This is the frame of a lift-out filter for a pool cleaner. x runs outward from the pump axis, y from the middle plane, z up from the pool floor.
- Its foot stands at z 31. It holds 10 N of wet debris.
- It passes an opening from x 58.7 to 129, y ±126.5, and a catch there, 4.4 mm wide, that reaches x 64.5.
- Guide slots 3.3 mm wide at x 84 start at y ±122.
- The hull's end wall lies at x 96.6 at z 31 and leans out 0.19 mm per mm. Ribs on it stand at y 0, ±38.4 and ±76.8.
- A bottom door turns on 3 mm pins at x 88.2, z 33.5. A hook at y 0 keeps it shut: its barb is 4.8 mm wide and reaches x 68.2, with its underside at z 46.6.
- The lid's edge falls from z 229 at x 68 by 0.58 mm per mm. Its two legs lie inside the side walls, with barbs 8 mm wide at x 97, top at z 177. Thumbs free them from outside.
- Filter cloth is 0.3 mm polyester.
- 40,000 a year.

The frame needs large openings, springy thumb tabs and cloth that can't come loose. PP moulded over the two sheets of cloth gives all three, and stands chlorine.

The rear wall leans with the hull's end wall, which gains depth toward the top. Both long walls have six columns of windows, 34 mm wide. That puts the upright bars at y 0, ±38.4 and ±76.8, so on the rear wall the hull's ribs back each bar when suction pushes it outward. The walls are 2.5 mm thick.

A 3 mm rail on each side runs in the guide. The foot flares forward to x 60, so a notch 16 mm wide in it passes the catch.

A slit round three sides of a 14 × 16 mm patch in each side wall makes a tab. Pressed, it pushes the lid's leg inward until the barb leaves its window. The tab lies in a shallow recess and has four ribs, so a thumb finds it. A tongue round the top edge enters the lid.

The part in CadQuery (millimetres):

```python
"""Cassette."""

import math
import cadquery as cq

DRAFT = 0.6  # degrees, on every moulded wall
SLOPE = math.tan(math.radians(DRAFT))
THIN = 2.5
SKIRT_IN = -1
LID_PLAY = 0.3  # all round, for two mouldings that shrink unlike; the skirt's edge closes on the rim
MESH_X, CASSETTE_HALF, CASSETTE_CORNER = 68, 123, 4
FOOT_Z, FOOT_IN, FOOT_OUT, KNEE_Z = 31, 60, 94, 66
BACK_SLOPE = 0.19  # the outer face leans out with the hull's end wall
SEAM_Z, SEAM_SLOPE = 229, 0.58  # where frame and lid meet
WINDOWS, WINDOW_FIELD, WINDOW_BAR, WINDOW_SILL = (6, 3), 226, 4.4, 71
INNER_TOP, OUTER_TOP, MESH_THICK, MESH_LAP = 218, 186, 0.3, 4  # the lap still covers the windows of the tool, which is 1.6 % larger
NOTCH_HALF, NOTCH_BACK = 8, 67.5
RIM_OUT, TONGUE_HEIGHT, TONGUE_OUT = 125.4, 4, SKIRT_IN - LID_PLAY  # the lid's skirt laps this tongue all round, and holds the walls in
EDGE_STRIP, SHOE = (77, 0.6), ([(75, 61), (108, 92)], 0.8)  # what stands proud of each side: the strip's rear edge, the shoe's top edge
TAB_X = (76, 90)
TAB_Z = 192
TAB_HEIGHT = 16
TAB_CORNER = 2.5
TAB_SLIT = 1.2
TAB_RIBS = 4
TAB_RIB_PITCH = 2.8
SCOOP_X, SCOOP_HEIGHT, SCOOP_DEPTH = (74.5, 100), 22, 1.2  # the finger recess that the tab lies in
LEG_X = 88
LEG_WIDTH = 27
LEG_WEB = 92.8  # behind this, over the barb, a web ties leg and skirt together
BARB_X = 97
BARB_Z = 177
BARB_WIDTH = 8
BARB_HEIGHT = 4.5
DOOR_AXIS = (88.2, 33.5)
DOOR_PIN = (3, 12)
DOOR_SEAT = 0.03
DOOR_LAP = 1.3
REBATE_END = 82.6
DOOR_HOOK_Z = 46.5
RAIL_X, RAIL_WIDTH, RAIL_OUT, RAIL_Z = 84, 3, 125, (41, 165)


def block(x0, x1, y0, y1, z0, z1):
    return cq.Workplane(origin=(x0, y0, z0)).box(x1 - x0, y1 - y0, z1 - z0, centered=False)


def pad(x0, x1, y0, y1, root, tip, corner, grow=0):
    """A rib, pad or pocket, of these sizes at its root and drafted toward its tip."""
    sections = [
        cq.Sketch()
        .rect(x1 - x0 + 2 * g, y1 - y0 + 2 * g)
        .vertices()
        .fillet(corner + g)
        .moved(cq.Location(((x0 + x1) / 2, (y0 + y1) / 2, z)))
        for z, g in ((root, grow), (tip, grow - SLOPE * abs(tip - root)))
    ]
    return cq.Workplane().placeSketch(*sections).loft(ruled=True)


def across(points, half):
    """An outline (x, z) drawn out to both sides of y = 0."""
    return cq.Workplane("XZ").polyline(points).close().extrude(half, both=True)


def tub(outline, half_width, corner):
    """An outline (x, z) between two leaning sides, with its upright edges rounded."""
    low, top = min(z for _, z in outline), max(z for _, z in outline)
    return (
        cq.Workplane("YZ")
        .polyline([(sy * half_width(z), z) for sy, z in ((1, low), (1, top), (-1, top), (-1, low))])
        .close()
        .extrude(200, both=True)
        .intersect(across(outline, 200))
        .edges("not(|X or |Y)")
        .fillet(corner)
    )


def mesh_face(z):
    return MESH_X + SLOPE * (SEAM_Z - z)


def back_face(z):
    return FOOT_OUT + BACK_SLOPE * (z - FOOT_Z)


def cassette_side(z):
    return CASSETTE_HALF - SLOPE * (SEAM_Z - z)


def seam(x):
    return SEAM_Z - SEAM_SLOPE * (x - MESH_X)


def under_seam(rise=0):
    return across([(40, seam(40) + rise), (160, seam(160) + rise), (160, 0), (40, 0)], 200)


def cassette_body(inset, wider=0):
    top = SEAM_Z + 10
    outline = [(FOOT_IN + inset, FOOT_Z), *[(back_face(z) - inset, z) for z in (FOOT_Z, top)], *[(mesh_face(z) + inset, z) for z in (top, KNEE_Z)]]
    return tub(outline, lambda z: cassette_side(z) - inset + wider, CASSETTE_CORNER - inset)


def rim_plan(grow, root, tip, out=RIM_OUT):
    """The plan of the cassette's rim, larger by grow at the top of the seam, and drafted from root to tip."""
    return pad(MESH_X, out, -CASSETTE_HALF, CASSETTE_HALF, root, tip, CASSETTE_CORNER, grow + SLOPE * abs(root - SEAM_Z))


def mesh_sheet(face, sign, top):
    """A sheet of mesh, flush with the inside of a wall."""
    lean = face(1) - face(0)
    middle = (WINDOW_SILL + top) / 2
    place = cq.Plane(origin=(face(middle) + sign * THIN, 0, middle), xDir=(0, 1, 0), normal=(-sign, 0, sign * lean))
    return (
        cq.Workplane(place)
        .rect(WINDOW_FIELD + 2 * MESH_LAP, (top - WINDOW_SILL + 2 * MESH_LAP) * math.hypot(1, lean))
        .extrude(MESH_THICK)
    )


def windows(top, reach):
    """The six by three windows of a wall, cut from inside the cassette."""
    (columns, rows), low = WINDOWS, WINDOW_SILL
    step_y, step_z = (WINDOW_FIELD + WINDOW_BAR) / columns, (top - low + WINDOW_BAR) / rows
    return (
        cq.Workplane("YZ", origin=(LEG_X, 0, (low + top) / 2))
        .rarray(step_y, step_z, columns, rows)
        .rect(step_y - WINDOW_BAR, step_z - WINDOW_BAR)
        .extrude(reach)
        .edges("|X")
        .fillet(2)
    )


def thumb_shape(x0, x1, height, corner, low, top):
    """Square in front and rounded behind, about the tab's middle line; low and top are distances from the middle plane."""
    return (
        cq.Workplane("XZ")
        .workplane(offset=low)
        .center((x0 + x1) / 2, TAB_Z)
        .rect(x1 - x0, height)
        .extrude(top - low)
        .edges("|Y and >X")
        .fillet(corner)
    )


SCOOP_FLOOR = cassette_side(TAB_Z) - SCOOP_DEPTH


def cassette_ports():
    """Holes through the near side wall: round the tab, for the lid's barb, and for the door's pin."""
    (root, tip), low, top = TAB_X, cassette_side(FOOT_Z) - THIN - 1, CASSETTE_HALF + 3
    slit = thumb_shape(root, tip + TAB_SLIT, TAB_HEIGHT + 2 * TAB_SLIT, TAB_CORNER + TAB_SLIT, low + 1.2, top).cut(
        thumb_shape(root - 1, tip, TAB_HEIGHT, TAB_CORNER, low, top + 1)
    )
    barb = block(BARB_X - BARB_WIDTH / 2 - 0.3, BARB_X + BARB_WIDTH / 2 + 0.3, -top, -low - 1.2, BARB_Z - BARB_HEIGHT, BARB_Z)
    pin_radius = (DOOR_PIN[0] + 0.2) / 2
    pin = cq.Solid.makeCone(
        pin_radius,
        pin_radius + SLOPE * (top - low),
        top - low,
        cq.Vector(DOOR_AXIS[0], -low, DOOR_AXIS[1]),
        cq.Vector(0, -1, 0),
    )
    return [slit, barb, cq.Workplane(obj=pin)]


def hook_port():
    """A blind pocket for the door's hook."""
    return block(NOTCH_BACK - 1, NOTCH_BACK + 1, -3, 3, DOOR_HOOK_Z, DOOR_HOOK_Z + 5)


def door_rebate():
    """Where the door's two ends lap under the side walls."""
    return cassette_body(THIN, DOOR_LAP).intersect(block(0, REBATE_END, -200, 200, 0, DOOR_AXIS[1] + DOOR_SEAT))


def make_cassette():
    notch_top, sill, (strip_end, strip), ((shoe_front, shoe_back), shoe) = FOOT_Z + 21, DOOR_AXIS[1] + DOOR_SEAT, EDGE_STRIP, SHOE

    # guide rail, and the door's hinge boss
    rail = pad(
        RAIL_X - RAIL_WIDTH / 2, RAIL_X + RAIL_WIDTH / 2, *RAIL_Z, cassette_side(FOOT_Z) - 0.5, RAIL_OUT, 1
    ).rotate((0, 0, 0), (1, 0, 0), 90)
    boss = (
        cq.Workplane("XZ", origin=(DOOR_AXIS[0], -(cassette_side(FOOT_Z) - THIN + 0.2), DOOR_AXIS[1]))
        .circle(11 / 2)
        .extrude(THIN - 0.2 + 1.8)
    )

    # finger recess, less the ribs of the tab that presses the lid's leg in
    ribs = (
        cq.Workplane("XZ")
        .workplane(offset=SCOOP_FLOOR)
        .pushPoints([(TAB_X[0] + 2.5 + TAB_RIB_PITCH * k, TAB_Z) for k in range(TAB_RIBS)])
        .rect(1.2, TAB_HEIGHT - 1)
        .extrude(SCOOP_DEPTH + strip)
    )
    scoop = thumb_shape(*SCOOP_X, SCOOP_HEIGHT, SCOOP_HEIGHT / 2 - 1, SCOOP_FLOOR, CASSETTE_HALF + 3).cut(ribs)

    tongue = (
        rim_plan(TONGUE_OUT, 190, 240)
        .intersect(under_seam(TONGUE_HEIGHT))
        .cut(rim_plan(0.05 - THIN, 241, 189, RIM_OUT + 0.6))
        .cut(under_seam())
    )
    for y in (-200, 100):
        tongue = tongue.cut(block(LEG_WEB - 0.7, LEG_X + LEG_WIDTH / 2 + 0.8, y, y + 100, 0, 300))

    edge_strip = cassette_body(0, strip).intersect(
        across([(40, shoe_front[1]), (strip_end, shoe_front[1]), (strip_end, 300), (40, 300)], 200)
    )
    shoes = cassette_body(0, shoe).intersect(
        across([(40, 0), (shoe_back[0], 0), shoe_back, shoe_front, (40, shoe_front[1])], 200)
    )
    cavity = cassette_body(THIN).cut(
        block(50, NOTCH_BACK + 2, -NOTCH_HALF - 2, NOTCH_HALF + 2, sill, notch_top + 6)
    )
    cassette = (
        cassette_body(0)
        .union(edge_strip)
        .union(shoes)
        .cut(cavity)
        .intersect(under_seam())
        .union(tongue)
    )
    for fitting in (rail, boss):
        cassette = cassette.union(fitting).union(fitting.mirror("XZ"))
    cassette = (
        cassette.cut(block(50, NOTCH_BACK, -NOTCH_HALF, NOTCH_HALF, 0, notch_top))  # the notch passes the shell's catch
        .cut(hook_port())
        .cut(door_rebate())
    )
    for port in (scoop, *cassette_ports()):
        cassette = cassette.cut(port).cut(port.mirror("XZ"))
    return (
        cassette.cut(mesh_sheet(mesh_face, 1, INNER_TOP))
        .cut(mesh_sheet(back_face, -1, OUTER_TOP))
        .cut(windows(INNER_TOP, -20))
        .cut(windows(OUTER_TOP, 50))
    )


result = make_cassette()
```
